- First gear of a small servo's train, on the motor shaft.
- Shaft: 1.5 mm, plain and round, ending 3.9 mm above the motor's face. A nose fills the first 1.3 mm.
- Wheel to drive: 61 teeth, module 0.25, 20 degree involute, no profile shift. Centre distance 9.2 mm; its teeth lie 2.35 to 3.15 mm above the motor's face. Reduction just over 5.
- Surrounding bore 5 mm across, with a roof 4.2 mm above the motor's face.
- 6.7 mN m at stall, 20,500 rpm, both directions, greased.
- 100,000 a year.

A reduction just over 5 from 61 teeth gives 12. Plain 12-tooth gears would be undercut, and their standard centre distance, 9.125 mm, falls 0.075 short. A profile shift of 0.3 cures both: 0.3 x 0.25 = 0.075 mm.

The tooth load is small, 6.7 / 1.51 = 4.4 N. What matters is the cost of fine teeth at this volume, so the pinion is metal injection moulded in case-hardening steel with its teeth finished in the mould. Only the bore is reamed after sintering, to 1.48 mm, a 0.02 mm press on the shaft that needs no key or flat. About 0.5 mm of steel remains between bore and tooth root.

It is 2.0 mm long and sits flush with the shaft's end. That covers the wheel's 0.8 mm face with room to spare and leaves 0.6 mm above the nose. Chamfers of 0.15 mm at both ends of the bore start it on the shaft either way up.

CAD program (build123d, mm):

```python
"""Motor pinion. z = 0 is its lower end, 1.9 mm above the motor's face."""

import math
from build123d import *

PRESSURE_ANGLE, BACKLASH = 20, 0.02
MOTOR_PINION = (0.25, 12, 0.3)
BORE_CHAMFER = 0.15
MOTOR_PINION_L, MOTOR_PINION_PRESS = 2.0, 0.02  # pressed on, flush with the shaft's end
MOTOR_SHAFT_D = 1.5


def polar(r, angle):
    return r * math.cos(angle), r * math.sin(angle)


def tip_d(gear):
    module, teeth, shift = gear
    return module * (teeth + 2 + 2 * shift)


def root_d(gear):
    module, teeth, shift = gear
    return module * (teeth - 2.5 + 2 * shift)


def half_tooth(gear, r):
    """Half the angle that an involute tooth fills at radius r."""
    module, teeth, shift = gear
    alpha, pitch_r = math.radians(PRESSURE_ANGLE), module * teeth / 2
    there = math.acos(min(1, pitch_r * math.cos(alpha) / r))
    thickness = module * (math.pi / 2 + 2 * shift * math.tan(alpha)) - BACKLASH
    return thickness / (2 * pitch_r) + math.tan(alpha) - alpha - math.tan(there) + there


def toothed(gear, outer_d=None, inner_d=None, thinner=0.0):
    """A gear's outline with a tooth on +x; between outer_d and inner_d, if they are given."""
    module, teeth, _ = gear
    top, foot = (outer_d or tip_d(gear)) / 2, (inner_d or root_d(gear)) / 2
    start = max(foot, module * teeth / 2 * math.cos(math.radians(PRESSURE_ANGLE)))
    pitch, edges = 2 * math.pi / teeth, []
    for k in range(teeth):
        at = lambda r, side, turn=k: polar(r, turn * pitch + side * (half_tooth(gear, r) - thinner / (2 * r)))
        for side in (-1, 1):
            edges.append(Edge.make_three_point_arc(at(start, side), at((start + top) / 2, side), at(top, side)))
            if start > foot:
                edges.append(Edge.make_line(at(foot, side), at(start, side)))
        edges.append(Edge.make_three_point_arc(at(top, -1), at(top, 0), at(top, 1)))
        edges.append(Edge.make_three_point_arc(at(foot, 1), polar(foot, (k + 0.5) * pitch), at(foot, -1, k + 1)))
    face = Face(Wire(edges))
    return face if face.normal_at().Z > 0 else -face


def section(points):
    """A half section (radius, z), to be revolved about z."""
    return Face(Wire.make_polygon([(r, 0, z) for r, z in points]))


def bore(diameter, length, lead_in):
    """A through bore up from z = 0, countersunk at both ends."""
    r = diameter / 2
    return Solid.revolve(section([(0, 0), (r + lead_in, 0), (r, lead_in), (r, length - lead_in), (r + lead_in, length), (0, length)]), 360, Axis.Z)


with BuildPart() as part:
    extrude(toothed(MOTOR_PINION), amount=MOTOR_PINION_L)
    add(bore(MOTOR_SHAFT_D - MOTOR_PINION_PRESS, MOTOR_PINION_L, BORE_CHAMFER), mode=Mode.SUBTRACT)

result = part.part
```
